Three chain strands of a pallet conveyor are driven together by one cross shaft. From the middle strand, sprockets sit at 0 and ±570 mm, each 44 mm wide, and the hollow shaft of a gearmotor, bolted to the frame, spans 40 to 186 mm. Two flange bearings have inner rings from 608 to 648 mm on either side. All bores are 35 mm. Sprockets and gearmotor have 10 mm keys fixed in their bores; sprockets and bearings lock on the shaft with set screws. The frame is complete when the shaft is pushed in from one end through sprockets and gearmotor; the bearings follow from outside. Torque is 130 N m, with 260 at peak, and a jam can put it all on one sprocket, whose chain pulls at a radius of 46 mm. We need 120 a year.

Because the shaft enters from one end through four bores, it can have no collar, and every key must pass every seat. That settles the form: one diameter of 35 mm, with a single keyway 10 mm wide and 5 mm deep along the whole length. Separate keyways would stop the fixed keys on their way in.

The stock is bright C45 bar, bought to diameter, so only the sawn ends and the keyway are machined. Drawn bar bows when a keyway is milled along one side, so each shaft is straightened in a press afterwards. The length of 1,300 mm ends 2 mm beyond each bearing ring. Square ends would catch in the bores, so both have a chamfer of 1 mm at 45 degrees, which still leaves the rings their full seat.

The 30 mm circle that the keyway leaves sees 49 MPa in torsion at 260 N m. A jammed middle sprocket also pulls sideways with 5.7 kN, which between gearmotor and far bearing bends the shaft with 0.54 kNm, about 205 MPa. C45 carries both without hardening; mild steel would be near its yield.

The model, in CadQuery:

```python
"""Drive shaft."""

import cadquery as cq

SHAFT_D = 35
SHAFT_HALF = 650

shaft = (
    cq.Workplane("YZ")  # square to X
    .circle(SHAFT_D / 2)
    .extrude(SHAFT_HALF, both=True)
    .edges("%CIRCLE")
    .chamfer(1)  # leads both ends into the bores
)

keyway = (
    cq.Workplane("XY", origin=(0, 0, SHAFT_D / 2 - 5))
    .rect(2 * SHAFT_HALF, 10)
    .extrude(SHAFT_D / 2 + 5)
)

result = shaft.cut(keyway)
```
